This housing holds a 1.1 kW motor under water, between a pump and a gear case; 200 a year. Measure from the pump's joint face toward the gear.

The pump casing has a 146 mm bore and four M6 screws on a 180 mm circle. The gear case's face is at 131 mm, with a 128 mm bore, a 124 x 2.5 O-ring and four M6 screws on a 158 mm circle. The stator, 120 mm across, sits from 41 to 111 mm and sheds about 300 W into the pool. A 6203 bearing sits from 20 to 32 mm, with 1 mm for shims on its pump side, and takes 550 N of thrust toward the pump.

A 16 x 30 x 7 lip seal sits from 9 to 16 mm, and a 35 mm face seal seat from -5 to 3. The grease between them needs an inlet and an outlet, both M6. Outside are 5 m of chlorinated water.

The water has to take 300 W from the stator, so I want metal in close contact with both. A356 cast in sand round a core gives a closed shell with flanges and bosses, and a pattern is cheap enough for 200 a year.

The stator is shrunk in with 0.09 mm on the diameter and stops on a 2.5 mm ledge. The wall round it is 6 mm. At about 11 kW/m² the metal drops less than 1 K.

Everything that must run true is turned about one axis: both spigots, the stator's bore, the bearing seat and the seals' bores. The seals and the shims each have a shoulder of their own, so the 550 N goes through the shims into the web and never into a seal. The grease chamber is drilled from two opposite sides.

Each flange has four lugs where the screws are and stays small between them. As-cast faces have 1.5 degrees of draft, and machined faces start with 2 mm of stock. Two lugs on each flange point along the pattern's draw, and straight sides would drag through the sand for 6 to 7 mm. So the lugs' sides have the same 1.5 degrees, which makes them about 0.2 mm a side wider at the root. Paint protects the outside.

The model, in FreeCAD:

```python
"""Motor housing. z runs along the motor's axis toward the gear, and the pump's joint face is at z = -54."""

import math
import FreeCAD as App
import Part
from FreeCAD import Vector

Z = Vector(0, 0, 1)
DRAFT, STOCK = 1.5, 2  # of the sand castings, and on their machined faces
H7 = 0.006
SHRINK = 0.045
RING_DEPTH, RING_W, RING_AT = 2, 3, 3.5  # grooves for O-rings of 2.5, and their distance from the joint
CASING_R = 80
CASING_BORE_R = 73
CASING_REAR = -54
PUMP_BOLT_R = 90
MOTOR_R = 66
STATOR_R = 60
STACK_FRONT = -13
MOTOR_FLANGE_R, MOTOR_JOINT, MOTOR_BOLT_R, MOTOR_SPIGOT_R, SPIGOT_L, LUG_R = 70, 77, 79, 64, 8, 8
FACE_SEAL_Y, FACE_SEAT_R, FACE_SEAT_L, GREASE_Y, PUMP_SEAL_Y, PUMP_SEAL_R, SEAL_L = -59, 17.5, 8, -48, -45, 15, 7  # face seal 16 x 35, grease chamber, lip seal 16 x 30 x 7
PUMP_BEARING_Y = -34
PUMP_SEAT_R = 20 + H7
SHIM_ROOM = 1
COARSE = {3: 0.5, 4: 0.7, 5: 0.8, 6: 1, 8: 1.25, 10: 1.5}


def polar(radius, angle):
    return Vector(radius * math.cos(math.radians(angle)), radius * math.sin(math.radians(angle)), 0)


def ring(radius, count, start=45):
    return [polar(radius, start + 360 * k / count) for k in range(count)]


def bores(points, along, d, depth, thread=0):
    """Holes of diameter d from these points; with thread they are tapped that deep."""
    cuts = []
    if thread < depth:
        cuts.append((d - COARSE[d] if thread else d, depth))
    if thread:
        cuts.append((d, thread))
    return [Part.makeCylinder(size / 2, length, p, along) for p in points for size, length in cuts]


def section(corners):
    """The half section (radius, z) of a round piece, with its corners rounded or chamfered."""
    spans = []
    for before, (u, v, *size), after in zip(corners[-1:] + corners, corners, corners[1:] + corners[:1]):
        here, size = Vector(u, 0, v), size[0] if size else 0
        back, ahead = ((Vector(p[0], 0, p[1]) - here).normalize() for p in (before, after))
        leg, middle = -size, None
        if size > 0:
            half = back.getAngle(ahead) / 2
            leg = size / math.tan(half)
            middle = here + (back + ahead).normalize() * (size / math.sin(half) - size)
        spans.append((here + back * leg, middle, here + ahead * leg))
    edges = []
    for (start, middle, end), (onward, _, _) in zip(spans, spans[1:] + spans[:1]):
        if (end - start).Length > 1e-6:
            edge = Part.LineSegment(start, end) if middle is None else Part.Arc(start, middle, end)
            edges.append(edge.toShape())
        if (onward - end).Length > 1e-6:
            edges.append(Part.LineSegment(end, onward).toShape())
    return Part.Face(Part.Wire(edges))


def revolved(corners):
    """The round piece with that half section."""
    return section(corners).revolve(Vector(0, 0, 0), Z, 360)


def rectangle(u0, v0, u1, v1):
    return [(u0, v0), (u1, v0), (u1, v1), (u0, v1)]


def disc(radius):
    return Part.Face(Part.Wire(Part.makeCircle(radius + STOCK)))


def lugged(radius, bolt_r, lug=LUG_R, fillet=4):
    """A round flange with four round-ended lugs on x and y, whose sides have draft."""
    side = polar(1, 90 - DRAFT)  # normal to the side of the lug on x
    reach = bolt_r * math.sin(math.radians(DRAFT)) + lug + fillet
    angle = math.degrees(math.asin(reach / (radius + fillet))) - DRAFT  # of the fillet's centre
    centre = polar(radius + fillet, angle)
    foot = polar(radius, angle)
    middle = centre - (side + polar(1, angle)).normalize() * fillet
    root = centre - side * fillet
    tip = Vector(bolt_r, 0, 0) + side * lug
    foot_2, middle_2, root_2, tip_2 = [Vector(p.x, -p.y, 0) for p in (foot, middle, root, tip)]
    quarter = [
        Part.Arc(foot_2, middle_2, root_2).toShape(),
        Part.LineSegment(root_2, tip_2).toShape(),
        Part.Arc(tip_2, Vector(bolt_r + lug, 0, 0), tip).toShape(),
        Part.LineSegment(tip, root).toShape(),
        Part.Arc(root, middle, foot).toShape(),
        Part.Arc(foot, polar(radius, 45), polar(radius, 90 - angle)).toShape(),
    ]
    return Part.Face(Part.Wire([e.rotated(Vector(0, 0, 0), Z, 90 * k) for k in range(4) for e in quarter]))


def cast_flange(face, z0, z1):
    """A flange of that outline from z0 to z1, which grows thicker toward the parting at x = 0."""
    half = face.BoundBox.XMax + 1
    grow = half * math.tan(math.radians(DRAFT))
    profile = [(-half, z0), (0, z0 - grow), (half, z0), (half, z1), (0, z1 + grow), (-half, z1), (-half, z0)]
    drafted = Part.Face(Part.makePolygon([Vector(x, -2 * half, z) for x, z in profile])).extrude(Vector(0, 4 * half, 0))
    return face.translated(Z * (z0 - 5)).extrude(Z * (z1 - z0 + 10)).common(drafted)


def ring_groove(radius, z, depth=RING_DEPTH, width=RING_W):
    """Corners of a groove for an O-ring of 2.5, toward rising z."""
    return [(radius, z - width / 2), (radius - depth, z - width / 2), (radius - depth, z + width / 2), (radius, z + width / 2)]


PUMP_FLANGE_Y, MOTOR_FLANGE_Y, BOSS_END = CASING_REAR + 12, MOTOR_JOINT - 10, PUMP_BEARING_Y + 13
NOSE_END, WEB_R = FACE_SEAL_Y - 1, 13
SEAL_BORES = [(PUMP_SEAT_R, PUMP_BEARING_Y - SHIM_ROOM), (WEB_R, PUMP_BEARING_Y - SHIM_ROOM), (WEB_R, PUMP_SEAL_Y + SEAL_L), (PUMP_SEAL_R, PUMP_SEAL_Y + SEAL_L), (PUMP_SEAL_R, PUMP_SEAL_Y, -0.6), (PUMP_SEAL_R + 1, PUMP_SEAL_Y),
              (PUMP_SEAL_R + 1, FACE_SEAL_Y + FACE_SEAT_L), (FACE_SEAT_R, FACE_SEAL_Y + FACE_SEAT_L)]
MOTOR_ROOM = [(0, BOSS_END), (25, BOSS_END, 2), (26, PUMP_FLANGE_Y, 4), (STATOR_R - 2.5, PUMP_FLANGE_Y, 5), (STATOR_R - 2.5, MOTOR_JOINT + 40), (0, MOTOR_JOINT + 40)]
MOTOR_TURNED = [(FACE_SEAT_R, NOSE_END, -0.8), (24, NOSE_END, -1), (24, CASING_REAR - 3), (CASING_BORE_R - 0.05, CASING_REAR - 3, -0.8), (CASING_BORE_R - 0.05, CASING_REAR), (110, CASING_REAR), (110, MOTOR_JOINT), (MOTOR_SPIGOT_R - 0.03, MOTOR_JOINT),
                *ring_groove(MOTOR_SPIGOT_R - 0.03, MOTOR_JOINT + RING_AT), (MOTOR_SPIGOT_R - 0.03, MOTOR_JOINT + SPIGOT_L, -0.8), (STATOR_R - SHRINK, MOTOR_JOINT + SPIGOT_L, -0.5), (STATOR_R - SHRINK, STACK_FRONT), (21, STACK_FRONT), (21, BOSS_END + 0.2),
                (PUMP_SEAT_R, BOSS_END - 0.8), *SEAL_BORES]
MOTOR_BOLT_FACE = rectangle(MOTOR_FLANGE_R + 1, MOTOR_FLANGE_Y - 6, 110, MOTOR_FLANGE_Y)
MOTOR_HOLES = bores([p + Z * CASING_REAR for p in ring(PUMP_BOLT_R, 4, 0)], Z, 6, 15, 15) + bores([p + Z * MOTOR_JOINT for p in ring(MOTOR_BOLT_R, 4, 0)], -Z, 6.6, 10)
GREASE_WAYS = ring(1, 2, 135)  # the inlet at 135 degrees from x, and opposite it the outlet for air and spent grease
GREASE_HOLES = [h for way in GREASE_WAYS for h in bores([way * (CASING_R + 1) + Z * GREASE_Y], -way, 6, CASING_R - 14, 10)]


def motor_body():
    """The motor housing's outside as cast; its lugs lie on x and y."""
    body = revolved([(0, CASING_REAR), (MOTOR_R + 4, CASING_REAR), (MOTOR_R + 4, PUMP_FLANGE_Y + 1), (MOTOR_R, PUMP_FLANGE_Y + 5, 5), (MOTOR_R, MOTOR_FLANGE_Y - 7, 5), (MOTOR_R + 3, MOTOR_FLANGE_Y - 3),
                     (MOTOR_R + 3, MOTOR_JOINT), (0, MOTOR_JOINT)])
    return body.multiFuse([
        cast_flange(disc(24), NOSE_END - STOCK - 1, CASING_REAR),
        cast_flange(disc(CASING_BORE_R), CASING_REAR - 3 - STOCK, CASING_REAR),
        cast_flange(lugged(CASING_R, PUMP_BOLT_R), CASING_REAR - STOCK, PUMP_FLANGE_Y - 1),
        cast_flange(lugged(MOTOR_FLANGE_R, MOTOR_BOLT_R), MOTOR_FLANGE_Y - STOCK, MOTOR_JOINT + STOCK),
        cast_flange(disc(MOTOR_SPIGOT_R), MOTOR_JOINT, MOTOR_JOINT + SPIGOT_L + STOCK),
    ]).removeSplitter()


housing = motor_body().common(revolved(MOTOR_TURNED))
housing = housing.cut(revolved(MOTOR_ROOM)).cut(revolved(MOTOR_BOLT_FACE))
for hole in MOTOR_HOLES + GREASE_HOLES:
    housing = housing.cut(hole)

result = housing.removeSplitter()
Part.show(result)
```
